A 1,000 W vacuum motor stands upright in its housing in a robot vacuum's dock. Its lower end needs a mount that carries it and keeps its hum out of the plastic. Heights are from the housing's inner floor.

- Motor tail: 30 across, its end at 3. Above it the motor's body, 72 across, starts at 9.5 with a flat face.
- Housing: an upright ring, 38 across inside, 6.5 high.
- The motor weighs 1.3 kg and turns at 32,000 rpm; its peak reaction torque of 0.4 N m is shared with a second mount at the top.
- That mount is of rubber too. Its lip, 52 to 62 across and 6 high, is squeezed by 1 over the motor when the housing is screwed on, and presses the motor down.
- No hard contact between motor and housing, also when the dock is knocked.
- Warm air, in bursts of some seconds.
- Assembled by hand, without glue or screws. 60,000 a year.

Rubber has to lie under the motor and round it, so the part is a cup. EPDM stands the warm air and keeps its spring.

Its bore is 29.2 for the 30 mm tail. It therefore stays on the motor while both are lowered into the housing, and grips against turning. Outside it is 38 and fills the ring.

The wall is 9.5 high, 3 more than the ring. Its rim meets the flat face of the motor's body and holds it clear of the ring's edge. The floor is 3 thick under the tail's end. Together, rim and floor offer about 1,060 mm². The motor's 13 N alone would press with only 12 kPa, but the upper mount adds far more: its lip has about 900 mm², and a sixth of its height at a modulus of 3 MPa makes up to some 450 N. That is 0.44 MPa in all, which EPDM bears. The cup takes only a part of the 1 mm squeeze, so the motor's body stays more than 2 clear of the ring.

The rotor shakes the motor mainly sideways, at 533 Hz. There the 4 mm of rubber between tail and ring, with floor and rim in shear, have a stiffness of some 440 N/mm. With half the motor's mass on it, this end swings by itself at about 130 Hz, a quarter of the motor's speed, so little of that hum gets through. Up and down the ring shuts the rubber in and makes it much stiffer; whether hum passes that way has to be tried on the first samples.

A 10 mm hole in the floor lets air out as the tail is pushed in. The shape is a plain turned profile, pressed in a two-part mould.

CAD program (build123d, mm):

```python
"""Lower motor cup. The housing's inner floor lies at z = 59.5."""

import math
from build123d import *

LINER = 3.5
CHAMBER_Z = (166, 306)
POT_Z = (56, 120)
MOTOR_Z = (POT_Z[0] + LINER + 3, 69, 125, CHAMBER_Z[0] - 5)  # the dock motor's tail, body, fan shroud and top


def outline(corners, inset=0.0, z=0.0):
    """A closed sketch through corners (x, y) or (x, y, radius), anticlockwise, offset inward by inset."""
    spots, runs = [Vector(c[0], c[1], z) for c in corners], []
    for k, corner in enumerate(corners):
        a, b = (spots[k] - spots[k - 1]).normalized(), (spots[(k + 1) % len(spots)] - spots[k]).normalized()
        inward = Vector(-a.Y - b.Y, a.X + b.X) / (1 + a.dot(b))
        tip, hand = spots[k] + inward * inset, math.copysign(1, a.cross(b).Z)
        if len(corner) > 2 and corner[2]:
            r = max(corner[2] - hand * inset, 0.2)
            reach = r * abs(a.cross(b).Z) / (1 + a.dot(b))
            runs.append((tip - a * reach, tip + (inward - inward.normalized()) * (hand * r), tip + b * reach))
        else:
            runs.append((tip,))
    edges = []
    for run, following in zip(runs, runs[1:] + runs[:1]):
        edges += [Edge.make_three_point_arc(*run)] if len(run) > 1 else []
        edges += [Edge.make_line(run[-1], following[0])] if (run[-1] - following[0]).length > 1e-6 else []
    return Wire(edges)


def section_rz(profile):
    """A sketch in the plane through the z axis, from corners (r, z) or (r, z, radius)."""
    return Plane.XZ * Face(outline(profile))


z0 = POT_Z[0] + LINER
with BuildPart() as cup:
    revolve(section_rz([(5, z0), (19, z0), (19, MOTOR_Z[1]), (14.6, MOTOR_Z[1]), (14.6, MOTOR_Z[0]), (5, MOTOR_Z[0])]), Axis.Z)

result = cup.part
```
